An electrical box hangs beside a hot pump, on two identical blocks fixed to the pump's water-cooled steel barrel. Design the block.

Datum: the pump's axis and the block's mid-height. The barrel is 184 mm in radius. An 8 mm cooling tube is wound on it, with turns 22.8 mm apart; at the block's middle their centres lie 11.4 mm above and below. They climb 22.8 mm per turn.

The box's flat back stands 220 mm from the axis and is 80 mm wide. M4 screws hold it 28 mm either side of the middle and enter the block by 5.5 mm. On one block a thermostat is held by M3 screws 12 mm either side, entering 7.2 mm. It must feel the wall's temperature and trips at 60 C.

The box weighs about 2 kg. The blocks must survive brazing of the coil next to them. 240 a year.

The block is a bracket and a heat path at once, so it should be solid metal, joined to the wall over its whole seat. I braze it on together with the coil. That rules out aluminium, which would melt; S235 matches the barrel and conducts well enough, since the thermostat draws no heat.

Between two turns there is 14.8 mm. The coil climbs about 1.4 mm across the block's width, so a 10 mm thickness leaves at least 1.5 mm on each side.

The outline is laser-cut from 10 mm plate: 70 mm wide, 36 mm deep in the middle, with a hollow of 184 mm radius that is then milled to fit the barrel closely for the braze.

The flat face has two M4 holes 9 mm deep and two M3 holes 8 mm deep, so no screw bottoms. Both blocks get all four, and can't be mixed up.

The model, in build123d:

```python
"""Wall block.

The origin is the middle of the flat face, at mid-height; x points outward, and the pump's axis stands at x = -220.
"""

from math import cos, radians, sin
from build123d import *

BARREL_R = 184
BOX_R = 220
BLOCK_W = 70
BLOCK_T = 10
FIX_X = 28
STAT_X = 12


def polar(r, angle, z=0):
    return Vector(r * cos(radians(angle)), r * sin(radians(angle)), z)


def on_wall(r, angle, z):
    """A place on a round wall, with its z pointing outward and its y up."""
    return Plane(polar(r, angle, z), x_dir=polar(1, angle + 90), z_dir=polar(1, angle)).location


def block_outline(stock=0):
    with BuildSketch() as outline:
        with Locations((stock, 0)):
            Rectangle(BOX_R / 2, BLOCK_W, align=(Align.MAX, Align.CENTER))
        with Locations((-BOX_R, 0)):
            Circle(BARREL_R, mode=Mode.SUBTRACT)
    return outline.sketch


BLOCK_THREADS = [(s * y, d) for y, d in ((FIX_X, 4), (STAT_X, 3)) for s in (-1, 1)]

with BuildPart() as part:
    extrude(block_outline(), BLOCK_T / 2, both=True)
    for y, d in BLOCK_THREADS:
        with Locations(on_wall(0, 0, 0) * Pos(y, 0)):
            Hole(d / 2, d + 5)

result = part.part
```
